On the rim of a robot tool changer, 31.5 mm in radius and 26 mm thick, a holder carries the hinge of a hand lever that swings 145°. From the ring's centre, with y along the bolt, the hinge lies at x 0, y 39.5, parallel to the ring's axis. It is a shoulder screw with a 4.95 mm head, a 3.95 mm shank and an M3 end. The lever is 12.5 mm wide and needs 0.3 mm on each side for spring washers. The shut lever's back is an arc of 41.5 mm radius about the ring's centre. The ring offers a flat seat at y 24.4, 12 mm wide, on the −x side, with an M5 thread at x −11 and two 3.03 mm holes at x −16.8, z ±3.3. The bolt rises into the holder, 13.95 mm thick up to y 32.0 and 12.4 mm up to y 35.2. The hinge is pushed outward with 1.2 kN, or 2.7 kN in misuse; 1,000 a year.

The hinge overhangs the screw, so the holder pries about the seat's far edge: 2.7 kN × 20/9 = 6 kN on the M5. A solid tongue, 11.7 mm wide and 10.1 mm high under the screw head, takes that force. Two 3 mm dowels pressed into the tongue give the position.

Two cheeks, 5.45 mm thick, stand 13.1 mm apart for lever and washers. The near one is bored for the hinge screw's head. The far one has a 2.2 mm deep pilot and the M3 thread, so the screw tightens on the pilot's floor and does not pull the cheeks together. The pilot is highly loaded in misuse, about 200 MPa, which suits 7075-T6.

The bolt's land is wider than the gap, so a 15 mm recess is cut up to y 32.2. A ramp at the gap's end stops the open lever. The holder is milled from square bar and anodised, with outer edges rounded 1 mm for the hand.

The part in build123d (millimetres):

```python
"""Holder."""

import math
from build123d import *

def polar(radius, degrees):
    return radius * math.cos(math.radians(degrees)), radius * math.sin(math.radians(degrees))


BODY_D = 63
RIM_R = BODY_D / 2
MOUTH = 0.3
PIVOT = (0, 39.5)
OPEN_ANGLE, STOP_ANGLE = 145, 79  # open, the lever lies on the holder with its back at 79 degrees
PIVOT_D = 4
PIN_D = 3
PIN_L = 10
LEVER_W = 12.5
LEVER_OUT_R = 41.5
WAVE_SEAT_DEPTH = 0.4
WAVE_ROOM = 0.7
HOLDER_LEFT, HOLDER_NOSE_R, HOLDER_CORNER_R, HOLDER_T, HOLDER_ROUND = -20, 4.5, 3, 24, 1
SADDLE_GAP, BOLT_ROOM_D, BOLT_ROOM_X, BOLT_ROOM_Y = 0.2, 15, 0.25, 32.2
HOLDER_TOP_R, SADDLE_R = PIVOT[1] + HOLDER_NOSE_R, RIM_R + SADDLE_GAP
GAP_W = LEVER_W + 2 * (WAVE_ROOM - WAVE_SEAT_DEPTH)
STOP_AT = Vector(PIVOT) + (Vector(polar(LEVER_OUT_R, STOP_ANGLE)) - PIVOT).rotate(Axis.Z, OPEN_ANGLE)
STOP_FACING = STOP_ANGLE + OPEN_ANGLE - 180
BRIDGE_X, BRIDGE_CORNER_R, SCREW_SEAT_Y, SEAT_Y, SEAT_W, TONGUE_PLAY = -6.6, 2.6, 34.5, 24.4, 12, 0.3
HOLDER_PIN_X = -16.8
HOLDER_PIN_Z = 3.3
HOLDER_PIN_PROUD = 3
SCREW_X, SCREW_CBORE_D, SCREW_WINDOW_W = -11, 9.5, 6  # the counterbore opens into the gap
SCREW_HOLE_D = 5.3
PIVOT_HEAD_D = 5
PIVOT_CSK_D = 6
PIVOT_PILOT_DEPTH = 2.2
PIVOT_THREAD = 3
PIVOT_SEAT_Z = -GAP_W / 2 - PIVOT_PILOT_DEPTH
ON_BASE = (Align.CENTER, Align.CENTER, Align.MIN)


def across_bolt(x, y, way=1):
    """A plane square to the bolt, facing outward, +y (1), or toward the ring's centre, -y (-1)."""
    return Plane((x, y, 0), x_dir=(1, 0, 0), z_dir=(0, way, 0))


def corner(sketch, x, y):
    return sketch.vertices().sort_by_distance((x, y, 0))[0]


def holder_outline():
    """A cheek of the holder: it saddles the rim, and its nose is round about the pivot."""
    with BuildSketch() as cheek:
        with Locations((HOLDER_LEFT, 0)):
            Rectangle(-HOLDER_LEFT, HOLDER_TOP_R + 1, align=Align.MIN)
        Circle(HOLDER_TOP_R, mode=Mode.INTERSECT)
        Rectangle(HOLDER_NOSE_R, PIVOT[1], align=Align.MIN)
        with Locations(PIVOT):
            Circle(HOLDER_NOSE_R)
        fillet(corner(cheek, HOLDER_LEFT, HOLDER_TOP_R), HOLDER_CORNER_R)
        Circle(SADDLE_R, mode=Mode.SUBTRACT)
    return cheek.sketch


with BuildPart() as holder:
    extrude(holder_outline(), amount=HOLDER_T / 2, both=True)
    saddle = holder.edges().filter_by(GeomType.CIRCLE).filter_by(lambda e: abs(e.radius - SADDLE_R) < 1e-3)
    fillet(holder.edges().filter_by(Plane.XY).filter_by(lambda e: e not in saddle), HOLDER_ROUND)

    # The tongue lies in the body's seat and takes the screw's force
    with BuildSketch(Plane.YZ.offset(HOLDER_LEFT)) as tongue:
        with Locations((SEAT_Y, 0)):
            Rectangle(SCREW_SEAT_Y - SEAT_Y, SEAT_W - TONGUE_PLAY, align=(Align.MIN, Align.CENTER))
        chamfer(tongue.vertices().group_by(Axis.X)[0], MOUTH)
    extrude(amount=HOLDER_NOSE_R - HOLDER_LEFT)
    with Locations(across_bolt(HOLDER_PIN_X, SEAT_Y, -1)), GridLocations(0, 2 * HOLDER_PIN_Z, 1, 2):
        CounterSinkHole(PIN_D / 2, PIN_D / 2 + MOUTH, PIN_L - HOLDER_PIN_PROUD, 90)

    # The gap for the lever ends in a ramp that stops it. The bolt rises into a recess, whose cone leads the wave washers in.
    with BuildSketch(across_bolt(BRIDGE_X, SEAT_Y)):
        RectangleRounded(RIM_R, GAP_W, BRIDGE_CORNER_R, align=(Align.MIN, Align.CENTER))
    extrude(amount=RIM_R, mode=Mode.SUBTRACT)
    with Locations(Plane(STOP_AT, x_dir=(0, 0, 1), z_dir=polar(1, STOP_FACING))):
        Box(GAP_W, RIM_R, RIM_R, align=ON_BASE, mode=Mode.SUBTRACT)
    with Locations(across_bolt(BOLT_ROOM_X, BOLT_ROOM_Y, -1)):
        Cylinder(BOLT_ROOM_D / 2, BOLT_ROOM_Y - SEAT_Y, align=ON_BASE, mode=Mode.SUBTRACT)
    with Locations(across_bolt(BOLT_ROOM_X, BOLT_ROOM_Y)):
        Cone(BOLT_ROOM_D / 2, 0, BOLT_ROOM_D / 2, align=ON_BASE, mode=Mode.SUBTRACT)
    with Locations(across_bolt(SCREW_X, SCREW_SEAT_Y)):
        Cylinder(SCREW_CBORE_D / 2, RIM_R, align=ON_BASE, mode=Mode.SUBTRACT)
        Box(-SCREW_X, SCREW_WINDOW_W, RIM_R, align=(Align.MIN, Align.CENTER, Align.MIN), mode=Mode.SUBTRACT)
        Hole(SCREW_HOLE_D / 2)

    # Pivot: the head's bore in the near cheek, pilot and thread in the far one
    with Locations((*PIVOT, HOLDER_T / 2)):
        CounterSinkHole(PIVOT_HEAD_D / 2, PIVOT_CSK_D / 2, HOLDER_T / 2, 90)
        Hole(PIVOT_D / 2, HOLDER_T / 2 - PIVOT_SEAT_Z)
        Hole(PIVOT_THREAD / 2)

result = holder.part
```
